- One of two pins that hold a robot on a welding table. The other fixes its place; this one may fix only its angle. Datum: the table's top.
- Table: 25 mm thick, with a 28 mm hole, open from below.
- Above it, a foot with a slot 24 mm wide that points at the other pin. The slot's ceiling is at 12 mm, with an M12 thread going on upward.
- The pin goes in from below, and must also clamp the table against the foot.
- Load: 4.3 kN across the slot. Along it, the pin must float 0.5 mm each way to take up pitch errors.
- 600 a year; put in and taken out by hand whenever the robot moves.

The pin has to be round for the table and flat-sided for the slot. I turn it from C45 bar, 27.98 mm across, and mill two flats 23.92 mm apart on its upper end. They start 1.5 mm below the table's top once the collar seats, so nearly the whole table thickness still bears on the round part. In the slot each flat touches over about 14.5 × 10.4 mm, so 4.3 kN presses with some 29 MPa.

The flats cut away the round chamfer on the pin's end, and a sharp edge would have to find the slot from below with 0.04 mm to spare a side. So the upper edge of each flat has a 1 mm × 45° chamfer of its own, and the end enters the slot with 1.04 mm to spare a side.

A 38 mm collar catches the table from below. The pin stands 36.5 mm above it, 0.5 mm less than table and slot together, so the collar seats before the end touches the slot's ceiling.

An M12 screw runs through a 13 mm bore, whose clearance gives the 0.5 mm of float. Its head sits in a recess 20 mm wide and 12.5 mm deep, so it doesn't stick out of the collar. Blackening keeps the fits to size.

CAD program (CadQuery, mm):

```python
"""Flatted table pin. Round in the table, and with two flats for the slotted foot.
It is drawn with its end against the slot's ceiling. Once the collar seats, it lies 0.5 lower, and z = 0 is 0.5 under the table's top."""

import cadquery as cq

FIT = 0.02  # the round part has half of this a side in the table, the flats twice this a side in the slot
LEAD = 0.5  # lead-in chamfer
CLEARANCE = {2.5: 2.9, 3: 3.4, 4: 4.5, 5: 5.5, 6: 6.6, 8: 9, 12: 13}
TABLE_HOLE = 28
TABLE = 25
FOOT_SOCKET = 12
FOOT_SLOT = 24
PIN_COLLAR, PIN_COLLAR_HEIGHT, PIN_RECESS, PIN_RECESS_DEPTH = 19, 5, 10, 12.5  # a table pin's collar, and the recess for its screw's head
TABLE_TOP = TABLE + PIN_COLLAR_HEIGHT  # height of z = 0 above the pin's lower end


def table_pin():
    """It goes up through a hole of the table into its foot. Its collar meets the table before its end meets the foot, so the screw clamps the table"""
    outside, z_collar = TABLE_HOLE / 2 - FIT / 2, LEAD - TABLE
    return (
        cq.Workplane("XY", origin=(0, 0, -TABLE_TOP))
        .circle(PIN_COLLAR)
        .extrude(z_collar + TABLE_TOP)
        .faces("<Z").edges().chamfer(1)
        .faces(">Z").workplane()
        .circle(outside)
        .extrude(FOOT_SOCKET - z_collar)
        .faces(">Z").edges().chamfer(1)
        .faces("<Z").workplane()
        .cboreHole(CLEARANCE[12], 2 * PIN_RECESS, PIN_RECESS_DEPTH)
        .faces("<Z").edges(cq.selectors.RadiusNthSelector(0)).chamfer(LEAD)
    )


PIN_FLATS, PIN_FLATS_START = FOOT_SLOT - 4 * FIT, -1  # across them, and the z at which they begin: 1.5 under the table's top once the collar seats
PIN_FLATS_LEAD = 1  # chamfer on each flat's upper edge, which finds the slot; the flats cut the round one away

flat = (
    cq.Workplane("YZ")
    .polyline([
        (PIN_FLATS / 2, PIN_FLATS_START),
        (TABLE_HOLE, PIN_FLATS_START),
        (TABLE_HOLE, FOOT_SOCKET),
        (PIN_FLATS / 2 - PIN_FLATS_LEAD, FOOT_SOCKET),
        (PIN_FLATS / 2, FOOT_SOCKET - PIN_FLATS_LEAD),
    ])
    .close()
    .extrude(TABLE_HOLE / 2, both=True)
)

result = table_pin().cut(flat).cut(flat.mirror("XZ"))
```
